The lower of two floors, 44 mm apart, in a spraying drone carries six 49 mm wide arm sockets; from its centre (x right, y aft) they point outward every 60° from +x, starting at radius 105 on the x axis and 170 elsewhere, with M4 screws 7 and 43 mm and 4 mm dowels 25 mm from that start, all 20 mm to both sides. Pillars with 8.04 mm spigots stand at (±68, ±78), (0, −116), (±44, 122), (±62, −218.5), (±62, −189.5), (±62, 214.5), (±62, 243.5); M3 clinch standoffs at (±25, −238), (±160, −100), (±160, 165), (±24, ±14) and radius 92 at 20°, 160°, 250°, 290°. A 177 mm sealing ring lies on the centre, leads pass outside it, the shell leaves 350 mm of width, each arm pulls in-plane with up to 2,400 N, and 200 a year work in wet fertiliser.

The arms' pull lies in the plane of the plate, so thin sheet will do. I take 2 mm 6061-T6. If the screws lost their grip, two dowels would share 2,400 N; with 0.4 mm lost to the dowel's chamfer, each bears on 4 x 1.6 mm, which is 188 MPa. Even one alone, at 375 MPa, would stay just below the alloy's bearing yield of about 385.

The laser cuts outline, windows and screw holes in one pass. Holes that locate something are reamed afterwards in a jig: 4.1 mm for the dowels, which must slip in, and 8 mm for the pillar spigots, which press in with 0.04 mm. Anodising protects it against fertiliser.

Eight windows with rounded corners save weight and let the leads through. They stop short of the centre, so the sealing ring lies on unbroken sheet. The outline is 336 mm wide and 501 mm long, and tapers at nose and tail.

The part in CadQuery (millimetres):

```python
"""Bottom plate."""

import math
import cadquery as cq

ARM_STEP = 60
ARMS = range(6)
SIDE_ARMS = (0, 3)
SIDE_ROOT = 105
CORNER_ROOT = 170
ROOT = [SIDE_ROOT if k in SIDE_ARMS else CORNER_ROOT for k in ARMS]
CLEAR = {3: 3.4, 4: 4.5, 5: 5.5}  # clearance holes, ISO 273
BELLY_SCREWS = [(x * s, y) for x, y in ((25, -238), (160, -100), (160, 165)) for s in (1, -1)]
PLATE_T = 2
PILLAR_SEAT = 8
PLATE = [(55, -246), (112, -214), (150, -176), (168, -140), (168, 205), (84, 255)]  # right half
BOTTOM_WINDOWS = [(-124, -84, 60, 104), (124, -84, 60, 104), (-124, 84, 60, 104), (124, 84, 60, 104), (0, -164, 90, 60), (0, -220, 60, 22), (0, 172, 84, 64), (0, 231, 60, 18)]  # x, y, width, length
WINDOW_R = 6
STANDOFF_D = {3: 4.2, 4: 7.1}  # holes for self-clinching standoffs
SOCKET_L = 50
SOCKET_SCREWS = [(x, y) for x in (7, 43) for y in (-20, 20)]
SOCKET_DOWELS = [(SOCKET_L / 2, y) for y in (-20, 20)]
DOWEL_HOLE = 4.1
TANK_HANGERS = [(-68, -78), (68, -78), (-68, 78), (68, 78), (0, -116), (-44, 122), (44, 122)]  # under the frame's pillars
FRONT_HOOP, REAR_HOOP = (-204, -262, 92), (229, 300, 110)  # y at the top, y at the skid, height of the knee
SADDLE_X = 62
SADDLE_PITCH = 29
SADDLES = [(s * SADDLE_X, hoop[0]) for hoop in (FRONT_HOOP, REAR_HOOP) for s in (1, -1)]
BOARD_SCREWS = [(x, y) for x in (-24, 24) for y in (-14, 14)]
HOOD_EAR_R = 92
HOOD_EARS = (20, 160, 250, 290)


def both(half):
    """A whole outline from its right half."""
    return [*half, *[(-x, y) for x, y in reversed(half)]]


def arm_turn(k):
    return cq.Location((0, 0, 0), (0, 0, 1), ARM_STEP * k)


def socket_holes(pattern=SOCKET_SCREWS):
    return [(arm_turn(k) * cq.Location((ROOT[k] + x, y, 0))).toTuple()[0][:2] for k in ARMS for x, y in pattern]


def polar(r, angle):
    return r * math.cos(math.radians(angle)), r * math.sin(math.radians(angle))


def saddle_holes():
    return [(x, y + s * SADDLE_PITCH / 2) for x, y in SADDLES for s in (1, -1)]


def hood_posts():
    return [polar(HOOD_EAR_R, angle) for angle in HOOD_EARS]


def pillars():
    """Over the tank's hangers, and two over each leg saddle, so that both plates take a landing."""
    return TANK_HANGERS + saddle_holes()


BOTTOM_REAMED = [(DOWEL_HOLE, socket_holes(SOCKET_DOWELS)), (PILLAR_SEAT, pillars())]
reamed = BOTTOM_REAMED
windows = BOTTOM_WINDOWS
holes = [(CLEAR[4], socket_holes()), (STANDOFF_D[3], BELLY_SCREWS + BOARD_SCREWS + hood_posts()), *reamed]

plate = cq.Workplane("XY").polyline(both(PLATE)).close().extrude(PLATE_T).edges("|Z").fillet(15)

for x, y, w, l in windows:
    window = (
        cq.Workplane("XY")
        .box(w, l, PLATE_T, centered=(True, True, False))
        .edges("|Z")
        .fillet(max(WINDOW_R, min(w, l) / 4))
        .translate((x, y, 0))
    )
    plate = plate.cut(window)

for d, places in holes:
    plate = plate.faces(">Z").workplane(origin=(0, 0, 0)).pushPoints(places).hole(d)

result = plate
```
